The clamp band round a transformer's cover is powder coated all over, so it needs its own earth link to the tank. Design that link; it carries no working current.

Datum: the centre of a welded boss's face, 17 mm across with an M8 thread; x right, y up, z out from the tank. The band's M8 bolt runs along x at y 52, z 10. The link goes under its head, against a bare lug face at x 20. The lug itself fills x 12 to 20 and reaches down to y 38.5. Beyond x 20 two ribs of the band lie at y 38.5 to 42.5 and at y 61.5 to 65.5, and stand out to z 5; between them the band itself stands out to z 1.3. Keep clear of all these and of the lug's underside.

It's outdoors for decades, and the band must come off for service. We build 1,000 a year.

The two bolts stand at right angles, so the link has to turn a corner between them. I cut it from 1 mm copper, bend it, and tin it against the weather. Sheet this thin follows small errors between boss and band. With no working current, only a fault sets the section: at its narrowest, 8.5 mm², the strap carries 4 kA for 0.1 s and stays below 200 °C if it starts at 40 °C. On a tank at 80 °C the limit is 3.4 kA.

The foot is 16 mm wide and lies flat on the boss. From there the strap slopes out to z 16 and rises to y 37, just under the lug. A 9 mm wide arm passes below the lug to x 20, then turns in toward the tank as an ear against the lug's face. The ear's inner edge stays at z 5.5 beside the lower rib and only widens above it, to 14 mm round the bolt. It ends at y 60, 1.5 mm below the upper rib.

Both holes are 8.4 mm, a close fit on M8, so that bolt head and spring washer bear on as much copper as possible. Taking out the band bolt frees the ear, but it still stands against the lug's outer face, and the lug must move that way for the band to open. The cover's gasket already spreads the lugs while the band bolt is slackened. So for service the boss bolt comes out first, then the band bolt, and the strap is lifted away before the band is opened. On refitting, the boss bolt goes in last, once the band is tight.

The part in CadQuery (millimetres):

```python
"""Bonding strap. It earths the band. Its origin is the face of its boss; an ear turns in under the band bolt's head."""

from math import sin, tan
import cadquery as cq

CLOSE_FIT = {3: 3.2, 6: 6.4, 8: 8.4}  # ISO 273 fine
TANK_R = 275
BAND_Z = 1190
BAND_BOLT_R, BAND_LUG_T, BAND_LUG_OFF = 305, 8, 12
BOND_BOSS_Z, BOND_BOSS_L, BOND_T, BOND_W = 1138, 20, 1, 16
BAND_GRIP = BAND_LUG_OFF + BAND_LUG_T


def outline(points, plane):
    """A closed outline through (u, v) or (u, v, corner radius)."""
    corners = []
    for before, point, after in zip([points[-1], *points], points, [*points[1:], points[0]]):
        here = cq.Vector(point[:2])
        back, on = (cq.Vector(before[:2]) - here).normalized(), (cq.Vector(after[:2]) - here).normalized()
        radius, half = (point[2] if len(point) > 2 else 0), back.getAngle(on) / 2
        crown = here + (back + on).normalized() * (radius / sin(half) - radius) if radius else None
        corners.append((here + back * (radius / tan(half)), crown, here + on * (radius / tan(half))))
    at = corners[-1][2]
    sketch = plane.moveTo(at.x, at.y)
    for start, crown, end in corners:
        if (start - at).Length > 1e-6:
            sketch = sketch.lineTo(start.x, start.y)
        if crown is not None:
            sketch = sketch.threePointArc((crown.x, crown.y), (end.x, end.y))
        at = end
    return sketch.close()


def strip(points, thick, plane):
    """The section of bent sheet along a middle line through (u, v) or (u, v, middle radius); bends are one thickness inside unless given."""
    spots = [cq.Vector(p[:2]) for p in points]
    normals = [cq.Vector(0, 0, 1).cross((b - a).normalized()) for a, b in zip(spots, spots[1:])]
    sides = {1: [], -1: []}
    for point, spot, first, second in zip(points, spots, [normals[0], *normals], [*normals, normals[-1]]):
        turn = first.cross(second).z
        radius = point[2] if len(point) > 2 else 1.5 * thick
        for side, edge in sides.items():
            at = spot + (first + second) * (side * thick / 2 / (1 + first.dot(second)))
            edge.append((at.x, at.y, radius - side * thick / 2 * (1 if turn > 0 else -1) if abs(turn) > 1e-9 else 0))
    return outline(sides[1] + sides[-1][::-1], plane)


t, rise, out = BOND_T, BAND_Z - BOND_BOSS_Z, BAND_BOLT_R - TANK_R - BOND_BOSS_L
back, low, high, x = out + 6, rise - 24, rise - 15, BAND_GRIP + BOND_T / 2

strap = strip(
    [(-9, t / 2), (10, t / 2, 4), (low - 3, back, 4), (high, back)], t, cq.Workplane("YZ")
).extrude(BOND_W / 2, both=True)
flap = strip(
    [(0, back), (x, back), (x, out - 4.5)], t, cq.Workplane("XZ", origin=(0, high, 0))
).extrude(high - low)
ear = outline(
    [(low, out - 4.5), (rise - 8, out - 4.5, 2), (rise - 5, out - 7, 5), (rise + 8, out - 7, 7),
     (rise + 8, out + 7, 7), (rise - 5, out + 7, 5), (high + 2, out + 4), (low, out + 4)],
    cq.Workplane("YZ", origin=(BAND_GRIP, 0, 0)),
).extrude(t)

result = (
    strap.union(flap)
    .union(ear)
    .cut(cq.Workplane("YZ").center(rise, out).circle(CLOSE_FIT[8] / 2).extrude(2 * x))
    .cut(cq.Workplane("XY").circle(CLOSE_FIT[8] / 2).extrude(t))
)
```
